A floor stand at the end of a rail track catches a runaway cart with a rubber buffer. This part is the upright that holds the buffer.

Heights are from the top of the stand's foot plate, to which the post is welded.
- Buffer: steel back 125 mm across, centred 345 mm up, with an M12 stud 35 mm long. The back must be fully supported.
- Behind the post: two welded gussets, 15 mm thick, centred 42.5 mm either side of the middle and 400 mm high.
- Load: up to 64 kN, level, at the buffer's centre.
- People walk past it, so no sharp edges. Indoor workshop.
- 200 a year.

The buffer's back reaches 62.5 mm from its centre, and so sets the outline. A post 130 mm wide and 420 mm high supports all of it, with 12 mm to spare at the top. The back also overlaps both gussets, but only about a fifth of its area lies right over them; two thirds lies between them and bends the post. Even if all 64 kN pressed midway between the gussets, whose middles are 85 mm apart, the moment would be 64,000 x 85 / 4 = 1.36 million N mm. A strip as high as the back, less the hole, has a section modulus of 113 x 25² / 6 = 11,800 mm³, so the stress is about 115 N/mm², half the 225 N/mm² at which S235 of this thickness yields.

The post is a rectangle laser-cut from 25 mm S235, which welds readily to foot and gussets. The buffer's stud screws into a tapped M12 hole, so there is no nut to reach between the gussets. The thread is about two diameters long, and the stud's last 10 mm stand free behind.

The gussets' outer faces lie 50 mm from the middle, which leaves 15 mm of plate each side for their welds. The free edges of both faces are broken by 0.5 mm; the two short corner edges at the top still need it. The bottom edge stays square for its weld.

The part in CadQuery (millimetres):

```python
"""Buffer post, drawn lying down: its height runs along +y, from the foot plate's top at y = 0."""

import cadquery as cq

BUFFER_Z = 370  # the buffer's centre above the floor, on which the foot plate lies
STAND_W = 130
STAND_H = 420
PLATE = 25  # thickness of the post, and of the foot plate under it
EDGE_BREAK = 0.5  # cut edges that a hand meets are ground off at 45 degrees before painting


def cut_edges(plate):
    """The rims of a plate's two faces."""
    return plate.faces("|Z").edges()


BUFFER_HOLE = (0, BUFFER_Z - PLATE)

post = cq.Workplane("XY").box(STAND_W, STAND_H, PLATE, centered=(True, False, True))
post = (
    cut_edges(post)
    .filter(lambda e: e.Center().y > EDGE_BREAK)  # all but the seam on the foot
    .chamfer(EDGE_BREAK)
)
post = (
    post.faces(">Z")
    .workplane(origin=(0, 0, 0))
    .pushPoints([BUFFER_HOLE])
    .hole(12)  # M12
)

result = post
```
